Design the plate between a 35 cm³ engine and its four rubber isolators, each 20 mm high, on a small boat. From the middle of the isolators, their M6 studs stand at x ±46, y ±44. The engine's M6 feet are at x ±25, y -8 and 28, and its screws come up from below. The crank's axis runs along y, 42 mm above the plate's top. Two round housings dip below that top: the fan's, 54 mm in radius, from y -60 to -25, and the starter's, 45 mm in radius, from y 45 to 59. The propeller pushes forward with 53 N along the crank's axis, and torque peaks at 1.7 N·m. All flexing should happen in the rubber. Expect petrol, heat and water, and a yearly need of 200.

With both hole patterns in one plane, a flat plate is enough: 116 × 112 mm, laser cut from 5052 and deburred, with no folds.

The loads are small. Thrust acts 42 + 3 + 10 = 55 mm above the middle of the rubber and gives 53 × 0.055 = 2.9 N·m, or about 33 N on each pair of isolators 88 mm apart. The 3 mm thickness is there for stiffness, so that plate and engine move as one body on the rubber.

Two bays let the housings down past the plate. At the plate's top the fan housing is 2√(54² - 42²) = 68 mm wide, so its bay is 72 mm and starts at y -22, 3 mm clear of the housing. The starter is 32 mm wide there and gets a 40 mm bay from y 42. Without the bays the engine would have to sit 12 mm higher, and thrust would tip it more.

Corners are rounded to 6 mm. All eight holes are 6.6 mm, to take up the spread of rubber mounts and cast feet.

CAD program (CadQuery, mm):

```python
"""Engine plate. The middle of the isolators lies at x 0, y -28, and the plate's underside at z 0."""

import cadquery as cq

PLATE = 3
CLEAR = {3: 3.4, 4: 4.5, 5: 5.5, 6: 6.6}
STAND_Y = 378
MOUNT_X, MOUNT_Y, MOUNT_DY = 46, 350, 44
BED_EDGE = 12
BED_BAYS = (72, 40)
ENGINE_Y, ENGINE_FEET = 360, (50, 36)  # four M6
CASE_R = 36
SIDES = (-1, 1)  # port, starboard
MOUNTS = [(s * MOUNT_X, MOUNT_Y - STAND_Y + k * MOUNT_DY) for s in SIDES for k in SIDES]
ENGINE_BOLTS = [(s * ENGINE_FEET[0] / 2, ENGINE_Y + k * ENGINE_FEET[1] / 2) for s in SIDES for k in SIDES]

long = 2 * (MOUNT_DY + BED_EDGE)
plate = (
    cq.Workplane("XY")
    .center(0, MOUNT_Y - STAND_Y)
    .rect(2 * (MOUNT_X + BED_EDGE), long)
    .extrude(PLATE)
)
for k, wide in zip(SIDES, BED_BAYS):
    bay = (
        cq.Workplane("XY")
        .center(0, ENGINE_Y - STAND_Y + k * (CASE_R - 4 + long / 2))
        .rect(wide, long)
        .extrude(PLATE)
    )
    plate = plate.cut(bay)

plate = (
    plate.edges("|Z")
    .fillet(6)
    .faces(">Z")
    .workplane(origin=(0, 0, PLATE))
    .pushPoints(MOUNTS + [(x, y - STAND_Y) for x, y in ENGINE_BOLTS])
    .hole(CLEAR[6])
)

result = plate
```
